Cables enter this wheeled electrical cabinet from below, through a floor that closes the frame between its castors. Positions are x, y from the frame's centre, with the front at −y.

- The frame is 850 × 900 outside, of 50 mm square tube. The floor lies against its underside.
- Castor pads 100 square, centred at (±368, ±368), take up the corners.
- M5 threads in the tubes lie at (±400, ±160) and (±160, ±425). The welded frame may put them 1.5 out of place.
- Two load cables, 20 to 29 thick with M12 lugs, pass at (±45, −362), and a mains cord with its plug at (−225, −345). Each passage has a membrane grommet made for a 60 mm hole in 1.2 mm sheet.
- No opening may pass a 12.5 mm ball.
- It carries no equipment, and the cables are gripped above it.
- It must be earthed through the frame.
- 60 a year.

Since the floor carries nothing, it is a flat sheet of 1.2 mm DC01 steel, the thickness that the grommets are made for. It is laser cut and powder coated, with no folds.

The outline is a cross. Its arms measure 830 × 620 and 620 × 880, so they lap 40 under each tube and end 10 inside the frame's outer faces. The missing corners pass the castor pads with 8 to spare, which is under the 12.5 of the test ball, and the pads themselves close the rest.

Eight holes of 8 mm give the M5 screws 1.5 of float each way, as the frame's threads can wander. The screws have flanges that cover the larger holes. Their seats stay free of paint, so the same screws earth the sheet.

Three holes of 60 take the grommets. The two for the load cables end 8 from the front tube's inner face, which leaves room for the grommet's lip.

The part in FreeCAD (millimetres):

```python
"""Floor."""

import FreeCAD as App
import Part
from FreeCAD import Vector


def both(v):
    return [-v, v]


def grid(us, vs):
    return [(u, v) for v in vs for u in us]


FLOOR_T = 1.2
FLOAT_HOLE = 8  # for M5 screws into the welded frame, under a flange or washer: 1.5 of float each way
BIG_PASS = 60
WIDTH = 850
DEPTH = 900
TUBE = 50
POST_X = (WIDTH - TUBE) / 2
POST_Y = (DEPTH - TUBE) / 2
OPEN_W = WIDTH - 2 * TUBE
OPEN_D = DEPTH - 2 * TUBE
CASTOR_AT = 368
PAD = 100
FLOOR_SCREWS, FLOOR_LAP, FLOOR_PASSES = both(160), 40, [(-225, -345), *grid(both(45), [-362])]


def slab(w, h, start, end, r):
    """An extruded rectangle about the origin, with corners of radius r."""
    box = Part.makeBox(w, h, end - start, Vector(-w / 2, -h / 2, start))
    corners = [e for e in box.Edges if e.BoundBox.ZLength > (end - start) / 2]
    return box.makeFillet(r, corners)


def holes(d, at, start=-10, end=10):
    return [Part.makeCylinder(d / 2, end - start, Vector(x, y, start)) for x, y in at]


between_pads = 2 * (CASTOR_AT - PAD / 2 - 8)
floor = slab(OPEN_W + 2 * FLOOR_LAP, between_pads, -FLOOR_T, 0, r=3)
floor = floor.fuse(slab(between_pads, OPEN_D + 2 * FLOOR_LAP, -FLOOR_T, 0, r=3)).removeSplitter()
floor = floor.cut(holes(FLOAT_HOLE, [*grid(both(POST_X), FLOOR_SCREWS), *grid(FLOOR_SCREWS, both(POST_Y))]))
floor = floor.cut(holes(BIG_PASS, FLOOR_PASSES))

result = floor
Part.show(result)
```
